The machine weighs 520 kg. It stands on four levelling feet and rolls on four castors once the feet are wound up. One part has to join a foot and a castor to each corner of the welded steel frame.

Measure inwards from the frame's outer corner, along both sides. A square leg, 50.8 mm with a 3 mm wall, fills the first 50.8 mm. The foot's M16 stem stands at 22/22 and may run up into the leg. The castor swivels about 105/105, its wheel trailing 16 mm; it has four M8 bolts on a 64 mm square and a top plate 82 mm square and 5 mm thick.

The frame's underside is 107 mm above the floor. The castor is 88 mm high and must hang at least 2 mm clear while the feet carry. Your part may not stand out past the frame's sides. At worst two diagonal corners carry everything, 2.6 kN each. 600 a year.

One flat plate can take both foot and castor. I cut it by laser from S235, which welds straight to the leg, then drill and tap it.

It is 150 mm square: the castor's top plate reaches 146 mm from the corner. The corners are rounded to 6 mm.

Thickness is settled from two sides. The castor leaves 107 - 88 = 19 mm, less 2 mm of clearance. The threads want depth: 15.88 mm gives the M16 stem one diameter and the M8 bolts nearly two, so no nuts are needed inside the frame. The wheels then hang 3.1 mm clear.

On the castor, 2.6 kN acts up to 77 + 16 = 93 mm diagonally beyond the leg's inner corner. The plate is 144 mm wide there, so the stress is 2600 x 93 / (144 x 15.88² / 6) = 40 MPa, low for S235.

The model, in CadQuery:

```python
"""Foot plate."""

import cadquery as cq

TUBE_R = 6
FOOT_PLATE, FOOT_PLATE_T, FOOT_IN, CASTOR_IN = 150, 15.88, 22, 105

result = (
    cq.Workplane("XY")
    .box(FOOT_PLATE, FOOT_PLATE, FOOT_PLATE_T, centered=False)
    .translate((0, 0, -FOOT_PLATE_T))
    .edges("|Z")
    .fillet(TUBE_R)
)
result = result.cut(
    cq.Workplane("XY")
    .center(FOOT_IN, FOOT_IN)
    .circle(16 / 2)
    .extrude(-FOOT_PLATE_T)
)
result = result.cut(
    cq.Workplane("XY")
    .center(CASTOR_IN, CASTOR_IN)
    .rarray(2 * 32, 2 * 32, 2, 2)
    .circle(8 / 2)
    .extrude(-FOOT_PLATE_T)
)
```
